When our underwater vehicle dives without instruments, something has to take their place or it floats too high. Design that weight: 1.5 to 1.6 kg as weighed in sea water, taken off whenever the instruments go on.

It sits under the ballast plate, which is 144 mm wide, 380 long and 20 thick. The datum is the middle of that plate's underside. The vehicle weighs 86 kg, and its centre of gravity lies 17 mm behind the datum and about 50 mm below its centre of buoyancy. Two M8 threads go through the plate, 150 mm ahead of and behind the middle. Screws with 18 mm flush heads, 55 mm either side of the middle line, must stay reachable. The floor is 65 mm below when the vehicle stands; leave at least 50. The weight must not shift the vehicle's trim, and nothing on it may catch on the bottom. Salt water. Ten a year.

Weight in little room calls for steel, and painted S235 plate is enough for a part that is easily replaced. It is cut from 8 mm plate, 76 × 380 mm, and weighs 1.80 kg, or 1.56 kg in sea water.

The plate is symmetrical about the middle, which is 17 mm ahead of the vehicle's centre of gravity. Its 1.56 kg move that centre by only 1.56 × 17 / 86 = 0.3 mm. As it hangs about 50 mm below the centre of buoyancy, the vehicle tips by 0.3 / 50 rad, a third of a degree, so fitting the plate hardly tips it. At 76 mm it reaches 38 mm to each side, and the neighbouring screw heads begin at 46. It leaves 57 mm to the floor.

Two countersunk holes, 300 mm apart, take M8×20 screws. Their heads lie flush, and 12 mm of each screw is left for the ballast plate's thread. Corners are rounded to 5 mm and both outer rims chamfered 0.5, which spares hands and helps the paint hold on the edges.

The model, in CadQuery:

```python
"""Trim plate, drawn upside down: z runs downward from the ballast plate's underside, y along the vehicle."""

import cadquery as cq

EDGE = 0.5  # broken edges
CLEAR = {3: 3.4, 4: 4.5, 5: 5.5, 6: 6.6, 8: 9.0}
SINK = {4: 9, 8: 18}  # countersinks for ISO 10642
TRIM_W = 76
TRIM_T = 8
TRIM_L = 380
TRIM_PITCH = 300
PLATE_R = 5


def countersunk(points, size):
    """Seat of an ISO 10642 screw."""
    return points.cskHole(CLEAR[size], SINK[size], 90)


plate = (
    cq.Workplane("XY")
    .box(TRIM_W, TRIM_L, TRIM_T, centered=(True, True, False))
    .edges("|Z")
    .fillet(PLATE_R)
    .faces("|Z")
    .edges()
    .chamfer(EDGE)
)
plate = countersunk(plate.faces(">Z").workplane(origin=(0, 0, TRIM_T)).rarray(1, TRIM_PITCH, 1, 2), 8)

result = plate
```
